This is the fixed foot of a six-axis robot, 300 a year. Datum: waist axis and mounting face; x points forward.

- Below: M16 screws on a 300 mm square, and 10 mm dowels at (122, 122) and (−122, −122).
- The waist reducer's carrier, 150 mm across, sits 148 mm up on six M12 screws on a 116 mm circle. Its case, 222 mm across, turns above. The turret's underside is 229 mm up.
- A 50 mm cable tube passes through the middle. Below the carrier, five cables need one loose turn, 700 mm long.
- A connector plate, 192 × 164 mm, closes the rear at x = −250.
- A stop lever, 25 mm thick, pivots at x = −232 with its underside 181 mm up. It is struck at −156 with 14 kN, and swings into pads at −196, each 28 wide, 44 long and 28 high.

Peak waist torque is 1,225 Nm.

One piece must join a round seat, a cable chamber, a connector box and a stop. Ductile iron, sand cast and then milled, gives all of it in one pour, and is tough enough for the stop's blows.

The barrel is 284 mm across at its foot and 226 mm high, 3 mm below the turret. Its lower hollow is 256 mm wide, so a loose turn of cable about 230 mm across gives 720 mm. A deck closes this chamber and is 18 mm thick under the carrier. The M12 screws enter from below. At 60 kN each and a friction of 0.12 they hold 6 × 60 × 0.12 × 0.058 = 2.5 kNm, twice the peak.

The stop sits on the rear box. By leverage, a pad passes on 14 × 76 / 36 = 30 kN. The lug behind it is 34 wide and 26 thick; loaded 14 mm up, it sees about 108 MPa.

The barrel has 1.2° of draft. Mounting face, deck, box mouth and lever seat are milled, and the dowel holes reamed.

The part in build123d (millimetres):

```python
"""Base."""

import math
from dataclasses import dataclass, replace
from functools import cache
from build123d import *

TOP = Plane.XY
FRONT = Plane.YZ
CENTRE = [(0, 0)]
STOCK = 3  # on machined faces of castings
DRAFT = 1.5
LEAD = 0.5  # lead-in chamfers
RAMP_ANGLE = 30
TIGHT = 0.02  # off the seat of a bearing or a dowel
PITCH = {3: 0.5, 4: 0.7, 5: 0.8, 6: 1, 8: 1.25, 10: 1.5, 12: 1.75, 16: 2, 20: 2.5}
TAP_DRILL = {3: 2.5, 4: 3.3, 5: 4.2, 6: 5, 8: 6.8, 10: 8.5, 12: 10.2, 16: 14, 20: 17.5}
CLEARANCE = {3: 3.4, 4: 4.5, 5: 5.5, 6: 6.6, 8: 9, 10: 11, 12: 13.5, 16: 18, 20: 22}
COUNTERBORE = {3: 6.5, 4: 8, 5: 10, 6: 11, 8: 15, 10: 18, 12: 20, 16: 32}
ZERO_D = 6
DRILL_POINT = 140


def polar(radius, angle, centre=(0, 0)):
    return centre[0] + radius * math.cos(math.radians(angle)), centre[1] + radius * math.sin(math.radians(angle))


def circle_of(count, d, first=0):
    return [polar(d / 2, first + 360 * k / count) for k in range(count)]


def corners(du, dv, centre=(0, 0)):
    return [(centre[0] + a * du, centre[1] + b * dv) for a, b in ((1, 1), (-1, 1), (-1, -1), (1, -1))]


def disc(d, centre=(0, 0)):
    return [(*centre, d / 2)]


def oblong(u0, u1, v0, v1, r):
    return [(u1 - r, v1 - r, r), (u0 + r, v1 - r, r), (u0 + r, v0 + r, r), (u1 - r, v0 + r, r)]


def grown(pegs, by):
    return [(u, v, r + by) for u, v, r in pegs]


@dataclass(frozen=True)
class Holes:
    """Like holes from w = mouth to w = end; thread is the tapped length."""

    at: Plane
    points: list
    d: float
    mouth: float
    end: float
    thread: float = 0
    kind: str = "drilled"  # or "flat", "reamed"

    @property
    def way(self):
        return math.copysign(1, self.mouth - self.end)

    def places(self, w):
        return [self.at.location * Pos(u, v, w) * Rot(90 - 90 * self.way, 0, 0) for u, v in self.points]

    def threads(self):
        ends = [[tuple(place.position) for place in self.places(w)] for w in (self.mouth, self.mouth - self.way * self.thread)]
        return [{"male": False, "d": self.d, "pitch": PITCH[self.d], "from": a, "to": b} for a, b in zip(*ends)]


@dataclass(frozen=True)
class Bolts:
    """Like cap screws whose heads bear at w = head, and whose tapped holes begin at w = face."""

    at: Plane
    points: list
    d: int
    length: int
    head: float
    face: float

    @property
    def way(self):
        return math.copysign(1, self.head - self.face)

    def on(self, place):
        return replace(self, at=Plane(place * self.at.location))

    def tapped(self, through=0):
        thread = through + 2 * PITCH[self.d] if through else math.ceil(self.length - abs(self.head - self.face) + 2 * PITCH[self.d])
        return Holes(self.at, self.points, self.d, self.face, self.face - self.way * (thread + 2 * PITCH[self.d]), thread)

    def cleared(self, above=0):
        return Holes(self.at, self.points, CLEARANCE[self.d], self.head + self.way * above, self.face - self.way * 0.5)

    def sunk(self, depth):
        return Holes(self.at, self.points, COUNTERBORE[self.d], self.head + self.way * depth, self.head, kind="flat")

    def places(self, frame):
        return [frame * place for place in self.cleared().places(self.head)]


@dataclass(frozen=True)
class Cut:
    """A milled face, pocket or bore from w = top down to w = floor. core: the hole that is already there; fit: it locates something, and has a lead-in; ramp: the depth of a flatter lead-in for an O-ring."""

    at: Plane
    pegs: list
    top: float
    floor: float
    core: float = 0
    fit: bool = False
    ramp: float = 0

    @property
    def lead(self):
        """Deep and wide."""
        return (self.ramp, self.ramp * math.tan(math.radians(RAMP_ANGLE))) if self.ramp else (LEAD, LEAD)


@dataclass(frozen=True)
class Dowels:
    """Like pins across the face at w = face. They are tight on the side that way points away from."""

    at: Plane
    points: list
    d: int
    length: int
    face: float
    way: int = 1

    def on(self, place):
        return replace(self, at=Plane(place * self.at.location))

    def tight(self):
        return Holes(self.at, self.points, self.d - TIGHT, self.face, self.face - self.way * (self.length / 2 + 1.5), kind="reamed")

    def free(self):
        return Holes(self.at, self.points, self.d + TIGHT, self.face, self.face + self.way * (self.length / 2 + 1.5), kind="reamed")

    def places(self, frame=Pos()):
        return [frame * self.at.location * Pos(u, v, self.face - self.length / 2) for u, v in self.points]


@dataclass(frozen=True)
class FaceSeal:
    """An O-ring that lies in a step at a bore's mouth, and is squeezed by a quarter."""

    bore: float
    cord: float

    @property
    def deep(self):
        return round(0.75 * self.cord, 2)

    @property
    def step(self):
        return self.bore + 2.3 * self.cord


@dataclass(frozen=True)
class Reducer:
    """z = 0 is the face that its flange bears on, and the output looks to +z."""

    flange: float
    thick: float
    spigot: float
    sunk: float
    race: float
    output: float
    face: float
    bore: float
    ratio: int
    rated: float
    peak: float
    grams: int


J1_REDUCER = Reducer(222, 24, 182, 7, 160, 150, 81, 66, 32.54, 490, 1225, 14600)
PILOT_DEPTH = 4
DECK_SEAL = FaceSeal(72, 2)
MAIN_PAD_LENGTH = 44
MAIN_PAD_H = 28
MAIN_PAD_BOLT = Bolts(TOP, [(0, MAIN_PAD_LENGTH - 12)], 8, 30, 18, 0)
LUG_T = 1.5
LUG_WASHER = (6.4, 11, 0.7)
LUG_BOLT = Bolts(TOP, CENTRE, 6, 10, LUG_T + LUG_WASHER[2], 0)
PIN_D, PIN_LENGTH = 10, 20  # the dowels under the base
BASE_SQUARE, LOBE_R, WAIST = 150, 36, 160
LOBED = [(*polar(math.hypot(u, v), math.degrees(math.atan2(v, u)) + turn), r) for turn in (0, 90, 180, 270) for u, v, r in ((WAIST + 60, 78, -60), (BASE_SQUARE, BASE_SQUARE, LOBE_R), (78, WAIST + 60, -60))]
BASE_BOLTS = Bolts(TOP, corners(BASE_SQUARE, BASE_SQUARE), 16, 45, 26, 0)
BASE_DOWELS = Dowels(TOP, corners(122, 122)[::2], PIN_D, PIN_LENGTH, 0)
BASE_R, BASE_H, BASE_WALL, BASE_PLATE = 142, 226, 14, 28
DECK_LOW, DECK_TOP = 130, 152
DECK_SEAT = DECK_TOP - PILOT_DEPTH
BOX_BACK, BOX_HALF, BOX_H, BOX_WALL = -250, 102, 175, 10
BOX_MOUTH = oblong(-80, 80, 22, 150, 10)
J1_FACE = 229  # the turret's underside
J1_SEAT = Pos(0, 0, J1_FACE) * Rot(180, 0, 0)
J1_TUBE_D = 50
J1_ZERO = [polar(131, 60)]
J1_OUTPUT_BOLTS = Bolts(TOP, circle_of(6, 116), 12, 40, J1_FACE - DECK_LOW, J1_REDUCER.face)
PANEL_T = 5
PANEL_BOLTS = Bolts(FRONT, corners(88, 73, (0, 86)), 5, 12, BOX_BACK - PANEL_T, BOX_BACK)
EARTH_BOLTS = Bolts(FRONT, [(0, 62), (0, 182)], 6, 10, BASE_R, BASE_R - 0.01)
PIVOT_AT = (-232, 0)
PIVOT_D = 16
PIVOT_LENGTH = 30
PIVOT_THREAD = 12
PIVOT_STUD = 18
PIVOT_BOSS = 30
LEVER_SEAT, LEVER_T, LEVER_HALF, LEVER_PAD_X, LEVER_BACK = BOX_H + 6, 25, 14, -196, 84
LEVER_BED_SIDE = [(LEVER_PAD_X + 12, LEVER_BACK - 6, 9), (LEVER_PAD_X - 12, LEVER_BACK - 6, 9), (LEVER_PAD_X - 29, PIVOT_BOSS / 2 + 8, -8)]
LEVER_BED = [*LEVER_BED_SIDE, (*PIVOT_AT, PIVOT_BOSS / 2), *((u, -v, r) for u, v, r in LEVER_BED_SIDE[::-1])]
LEVER_PADS = [Pos(LEVER_PAD_X, 0, LEVER_SEAT) * Rot(0, 0, turn) * Pos(0, LEVER_HALF) for turn in (0, 180)]
LEVER_ROOM, PIVOT_FLOOR, PIVOT_LOW = LEVER_HALF + MAIN_PAD_LENGTH, LEVER_SEAT + LEVER_T + 0.5 - PIVOT_LENGTH, BOX_H - 25
PIVOT_HOLES = [Holes(TOP, [PIVOT_AT], PIVOT_D, LEVER_SEAT, PIVOT_FLOOR, kind="flat"), Bolts(TOP, [PIVOT_AT], PIVOT_THREAD, PIVOT_STUD, LEVER_SEAT, PIVOT_FLOOR).tapped(PIVOT_FLOOR - PIVOT_LOW)]
BASE_CUTS = [
    Cut(TOP, oblong(-290, 215, -215, 215, 26), -STOCK, 0),
    Cut(TOP, disc(146), DECK_LOW - STOCK, DECK_LOW, core=42),
    Cut(TOP, disc(178), DECK_TOP + STOCK, DECK_TOP, core=42),
    Cut(TOP, disc(J1_REDUCER.output), DECK_TOP, DECK_SEAT, core=42, fit=True),
    Cut(TOP, disc(DECK_SEAL.step), DECK_SEAT, DECK_SEAT - DECK_SEAL.deep, core=42),
    Cut(TOP, disc(J1_TUBE_D), DECK_SEAT - DECK_SEAL.deep, DECK_LOW - 1, core=42, fit=True),
    Cut(FRONT, oblong(-160, 160, -10, 190, 26), BOX_BACK - 6, BOX_BACK),
    Cut(TOP, oblong(LEVER_PAD_X - 29, LEVER_PAD_X + 29, -LEVER_ROOM, LEVER_ROOM, 10.5), LEVER_SEAT + MAIN_PAD_H + 2, LEVER_SEAT),
    Cut(TOP, disc(PIVOT_BOSS + 10, PIVOT_AT), LEVER_SEAT + STOCK, LEVER_SEAT),
]
DRAINS = Holes(TOP, circle_of(4, 216, 45), 8, DECK_TOP, DECK_LOW - 3)
BASE_LUG = Rot(0, 0, 210) * Pos(62, 0, DECK_LOW) * Rot(180, 0, 0)
BASE_HOLES = [
    LUG_BOLT.on(BASE_LUG).tapped(), BASE_BOLTS.sunk(3), BASE_BOLTS.cleared(), J1_OUTPUT_BOLTS.on(J1_SEAT).cleared(), PANEL_BOLTS.tapped(), EARTH_BOLTS.sunk(6), EARTH_BOLTS.tapped(BASE_WALL + 4),
    BASE_DOWELS.free(), Holes(TOP, J1_ZERO, ZERO_D, BASE_H, BASE_H - 14, kind="reamed"), *PIVOT_HOLES, *(MAIN_PAD_BOLT.on(pad).tapped(LEVER_SEAT - BOX_H + BOX_WALL) for pad in LEVER_PADS),
]


def band(pegs):
    """For each peg: where the band meets it, the middle of its arc, and where the band leaves it."""
    leave = [math.atan2(b[1] - a[1], b[0] - a[0]) - math.acos((a[2] - b[2]) / math.dist(a[:2], b[:2])) for a, b in zip(pegs, pegs[1:] + pegs[:1])]
    arcs = []
    for (u, v, r), first, last in zip(pegs, leave[-1:] + leave, leave):
        turn = (last - first) % math.tau if r > 0 else -((first - last) % math.tau)
        arcs.append([(u + r * math.cos(first + turn * k), v + r * math.sin(first + turn * k)) for k in (0, 0.5, 1)])
    return arcs


def outline(pegs, plane=TOP):
    if len(pegs) == 1:
        return Face(Wire.make_circle(pegs[0][2], plane.shift_origin(plane.from_local_coords(pegs[0][:2]))))
    arcs = [[plane.from_local_coords(point) for point in arc] for arc in band(pegs)]
    return Face(Wire([edge for arc, after in zip(arcs, arcs[1:] + arcs[:1]) for edge in (Edge.make_three_point_arc(*arc), Edge.make_line(arc[2], after[0]))]))


def softened(solid, at, radii):
    """Rounds the edges of its lowest and its highest face."""
    for end, r in zip((0, -1), radii):
        solid = solid.fillet(r, solid.faces().sort_by(Axis(at.origin, at.z_dir))[end].edges()) if r else solid
    return solid


def prism(pegs, w0, w1, at=TOP, edges=(0, 0), mode=Mode.ADD):
    add(softened(Solid.extrude(outline(pegs, at.offset(w0)), at.z_dir * (w1 - w0)), at, edges), mode=mode)


def drafted(pegs, w0, w1, parting, at=TOP, edges=(0, 0), draft=DRAFT, mode=Mode.ADD):
    """A prism that has its full outline at the parting, and leans in from there."""
    full = min(max(parting, w0), w1)
    wires = [outline(grown(pegs, -abs(w - full) * math.tan(math.radians(draft))), at.offset(w)).wire() for w in sorted({w0, full, w1})]
    add(softened(Solid.make_loft(wires, ruled=True), at, edges), mode=mode)


def spun(line, bore=None, at=TOP, centre=(0, 0)):
    """The solid between an outer line and a bore, both of (diameter, w)."""
    points = [(d / 2, 0, w) for d, w in line + (bore or [(0, line[0][1]), (0, line[-1][1])])[::-1]]
    points += [] if points[-1][2] == points[0][2] else [(0, 0, line[0][1])]
    return Solid.revolve(Face(Wire.make_polygon(points)), 360, Axis.Z).moved(at.location * Pos(*centre))


def turned(line, bore=None, at=TOP, centre=(0, 0), mode=Mode.ADD):
    add(spun(line, bore, at, centre), mode=mode)


def drill(*sets):
    for holes in sets:
        depth, d = abs(holes.mouth - holes.end), TAP_DRILL[holes.d] if holes.thread else holes.d
        point = [] if holes.kind == "flat" else [(0, 0, -depth - d / 2 / math.tan(math.radians(DRILL_POINT / 2)))]
        thread = [(holes.d / 2, 0, 0), (holes.d / 2, 0, -holes.thread), (d / 2, 0, -holes.thread)] if holes.thread else [(d / 2, 0, 0)]
        tool = Solid.revolve(Face(Wire.make_polygon([(0, 0, 0), *thread, (d / 2, 0, -depth), *(point or [(0, 0, -depth)])])), 360, Axis.Z)
        add([tool.moved(place) for place in holes.places(holes.mouth)], mode=Mode.SUBTRACT)


def mill(*cuts):
    for cut in cuts:
        if cut.fit:
            (u, v, r), way, (deep, wide) = cut.pegs[0], math.copysign(1, cut.top - cut.floor), cut.lead
            turned([(2 * r, cut.floor), (2 * r, cut.top - way * deep), (2 * (r + wide), cut.top)], at=cut.at, centre=(u, v), mode=Mode.SUBTRACT)
        else:
            prism(cut.pegs, cut.top, cut.floor, cut.at, mode=Mode.SUBTRACT)


@cache
def base_outside():
    lean = math.tan(math.radians(1.2))
    with BuildPart() as part:
        drafted(LOBED, -STOCK, BASE_PLATE, -STOCK, edges=(0, 4))
        drafted(disc(2 * BASE_R), 10, BASE_H, 10, edges=(0, 3), draft=1.2)
        fillet(part.edges(Select.NEW), 10)
        drafted(oblong(BOX_BACK - 5.8, -100, -BOX_HALF, BOX_HALF, 14), -STOCK, BOX_H, -STOCK, edges=(0, 8), draft=1.2)
        fillet(part.edges(Select.NEW), 6)
        drafted(oblong(100, BASE_R + 3 + BASE_H * lean / 2, -32, 32, 12), 10, BASE_H - 12, 10, edges=(0, 4), draft=1.2)  # front pad
        fillet(part.edges(Select.NEW), 4)
        drafted(LEVER_BED, BOX_H - 10, LEVER_SEAT + STOCK, BOX_H - 10)  # the stop lever's seat
        fillet(part.edges(Select.NEW), 2)
        for way in (1, -1):  # the lugs behind its pads
            drafted(oblong(LEVER_PAD_X - 17, LEVER_PAD_X + 17, *sorted((way * (LEVER_ROOM - STOCK), way * LEVER_BACK)), 6), LEVER_SEAT, LEVER_SEAT + MAIN_PAD_H, LEVER_SEAT, edges=(0, 3))
            fillet(part.edges(Select.NEW), 2)
    return part.part


@cache
def base_room():
    inside = 2 * (BASE_R - BASE_WALL)
    with BuildPart() as part:
        prism(disc(inside), -30, DECK_LOW + 1, edges=(0, 10))
        prism(disc(inside - 6), DECK_TOP - 5, BASE_H + 30, edges=(8, 0))
        turned([(140, DECK_LOW - STOCK), (148, DECK_LOW + 1), (178, DECK_TOP - 5), (166, DECK_TOP + STOCK)], mode=Mode.SUBTRACT)
        prism(disc(42), 100, 180)
        prism(oblong(BOX_WALL - BOX_HALF + 2, BOX_HALF - BOX_WALL - 2, BOX_WALL, BOX_H - BOX_WALL, 12), BOX_BACK + 18, -BASE_R - 6, FRONT, edges=(5, 5))
        prism(disc(PIVOT_BOSS, PIVOT_AT), PIVOT_LOW, BOX_H, mode=Mode.SUBTRACT)
        prism(oblong(-66, 66, 22, 112, 14), -170, -90, FRONT)
        prism(BOX_MOUTH, BOX_BACK - 40, BOX_BACK + 30, FRONT)
    return part.part


with BuildPart() as part:
    add(base_outside())
    add(base_room(), mode=Mode.SUBTRACT)
    mill(*BASE_CUTS)
    drill(*BASE_HOLES, DRAINS)

result = part.part
```
